Close the open top of an air filter's housing so that it looks finished and comes off without tools. Take the housing's top plane as datum, with its centre as origin. Two side plates carry the lid; on their inner sides, 20.5 mm from the centre, are ribs whose faces stand 19.8 mm from the centre, with undersides 6.9 mm below the datum, reaching 12 mm to front and rear. The front and rear covers are 45.5 mm wide, and their upper edges lie 26.0 mm (inside) and 27.8 mm (outside) from the centre. The lid carries no pressure, only a hand's push, and gets oil and coolant splashes. Yearly need: 20,000.

With no load but a hand, this is a snap-on cover in ABS, injection moulded. The plate is 45.5 × 55.6 mm, flush with the covers' outer edges, and 3 mm high; coring from below leaves a 2 mm roof.

Four hooks catch under the ribs, 10.2 mm to either side of the middle. Each is 1.1 mm thick and free over the 7.5 mm down to its barb's tip, as the plate's rim holds its top millimetre, and must bend 0.5 mm to pass its rib. The strain is 1.5 × 1.1 × 0.5/7.5² = 1.5%, which ABS bears if the lid comes off only now and then. Barbs with square catching faces would lock against a pull, and no finger reaches them, so the lid wouldn't come off without tools. These faces therefore slope down and outward at 45° from the rib's edge, which puts the barbs' tips 0.5 mm lower than square ones. Bending a hook at its tip takes 2200 × 3.4 × 1.1³ × 0.5/(4 × 7.5³) = 2.9 N, and with friction of 0.3 the four let go at about 4 × 2.9 × 1.3/0.7 = 22 N. Whether a hand can pull that hard on the plate's 3 mm edges is to be tested. The barbs point outward under the plate, so the mould needs slides or windows for them.

Two lips, 24 mm long, reach 2 mm below the datum just inside the covers. Their 0.1 mm of play centres the lid and keeps the covers' edges from being pressed in.

The part in CadQuery (millimetres):

```python
"""Filter lid."""

import cadquery as cq

HALF_H = 31.5
DRAFT = 0.7
HOOK_W = 3.4
RIB_X, RIB_Z = 19.8, 24.6  # where the lid catches; RIB_Z counts from the axis of the ports, which lies HALF_H below the datum
COVER_W = 45.5
LID_T, LID_D, LID_HOOK_Y = 3, 55.6, 10.2

x, z = RIB_X - 0.2, RIB_Z - 0.1 - HALF_H
# the barbs' catching faces slope at 45 degrees, so that a pull frees the lid
hook = [(x - 2, 1), (x, 1), (x, z + 0.2), (x + 0.7, z - 0.5), (x + 0.7, z - 0.7), (x - 0.1, z - 1.9), (x - 2, z - 1.9)]

lid = (
    cq.Workplane("XY")
    .rect(COVER_W, LID_D)
    .extrude(LID_T, taper=1.5)
    .cut(cq.Workplane("XY").box(2 * x, LID_D - 4, 2))
)

# locates it between the face covers
tongue = (
    cq.Workplane("XY", origin=(0, 0, 1))
    .center(0, LID_D / 2 - 2.65)
    .rect(24, 1.5)
    .extrude(-3, taper=2)
)

hook_blocks = (
    cq.Workplane("XY", origin=(0, 0, 1))
    .pushPoints([(x + 0.45, LID_HOOK_Y), (x + 0.45, -LID_HOOK_Y)])
    .rect(3.1, HOOK_W)
    .extrude(-11, taper=DRAFT)
)
hooks = (
    cq.Workplane("XZ")
    .polyline(hook)
    .close()
    .extrude(LID_D / 2, both=True)
    .intersect(hook_blocks)
)

for angle in (0, 180):
    for feature in (tongue, hooks):
        lid = lid.union(feature.rotate((0, 0, 0), (0, 0, 1), angle))

result = lid
```
